Two scissor blades turn on this pivot, and it must keep them pressed together for 5,000 cuts without adjustment.

Take Z = 0 where the blades slide. Each is 1.8 mm thick, one on either side, with a 3 mm hole. Behind the rear blade sit three disc springs in series, 6.35 mm outside and 3.18 mm bore. They stand 1.53 mm high unloaded and 0.99 mm flat, and give the wanted 118 N at 1.23 mm. Behind them is an M2 washer, 5 mm outside, 2.2 mm bore and 0.3 mm thick, which the pivot must hold for good.

Across the pivot, a claw gives about 290 N and a hard squeeze on wire about 1,090 N. The front end must stay below Z = 3, the handles' face, and feel smooth. The rear end may reach Z = -4.5. The tool is rinsed and put away damp. Make 200,000 a year, cheaply.

The spring load depends on one length, so I build that length into the piece: a shoulder 4.83 mm under the head, which is two blades of 1.8 mm plus 1.23 mm for the springs. The washer lies on this shoulder, and the force of setting the tail goes into it, not into springs and blades. As headed, the shoulder scatters by about 0.1 mm either way, which the springs' travel takes up.

Cold heading suits the shape and the number. Stainless 304 resists damp and is ductile enough to spread. The shank is 2.9 mm, for 0.1 mm of play in the holes. On wire it carries 1,090 / 6.6 = 165 MPa in shear; a slight set is possible and needs a test.

The head is a smooth dome, 5.2 mm across and 1 mm high. A 2.1 mm stem passes the washer and is spread over it to a low head, 3.2 mm across and 0.6 mm high.

The part in CadQuery (millimetres):

```python
"""Rivet."""

import cadquery as cq

BLADE_T = 1.8
PIVOT_D = 3
HEAD_D, HEAD_H, HEAD_RIM = 5.2, 1, 0.3
SHANK_D = PIVOT_D - 0.1
SPRINGS = 3  # in series on the rear blade, facing each way in turn; their travel takes up the scatter of the shoulder
SPRING_FITTED = 0.41
WASHER_BORE = 2.2
WASHER_T = 0.3
STEM_D, TAIL_D, TAIL_H = WASHER_BORE - 0.1, 3.2, 0.6  # the solid stem is spread to a low head
WASHER_SEAT = -BLADE_T - SPRINGS * SPRING_FITTED
TAIL_SEAT = WASHER_SEAT - WASHER_T


def dome_radius(d, h):
    """Sphere radius of a dome of height h on a base of diameter d."""
    return ((d / 2) ** 2 + h**2) / (2 * h)


top, bottom = (0, BLADE_T + HEAD_H), (0, TAIL_SEAT - TAIL_H)
result = (
    cq.Workplane("XZ")
    .moveTo(*top)
    .radiusArc((HEAD_D / 2, BLADE_T + HEAD_RIM), dome_radius(HEAD_D, HEAD_H - HEAD_RIM))
    .lineTo(HEAD_D / 2, BLADE_T)
    .lineTo(SHANK_D / 2, BLADE_T)
    .lineTo(SHANK_D / 2, WASHER_SEAT)
    .lineTo(STEM_D / 2, WASHER_SEAT)
    .lineTo(STEM_D / 2, TAIL_SEAT)
    .lineTo(TAIL_D / 2, TAIL_SEAT)
    .lineTo(TAIL_D / 2, TAIL_SEAT - TAIL_H / 2)
    .radiusArc(bottom, dome_radius(TAIL_D, TAIL_H / 2))
    .close()
    .revolve(360, (0, 0, 0), (0, 1, 0))
)
```
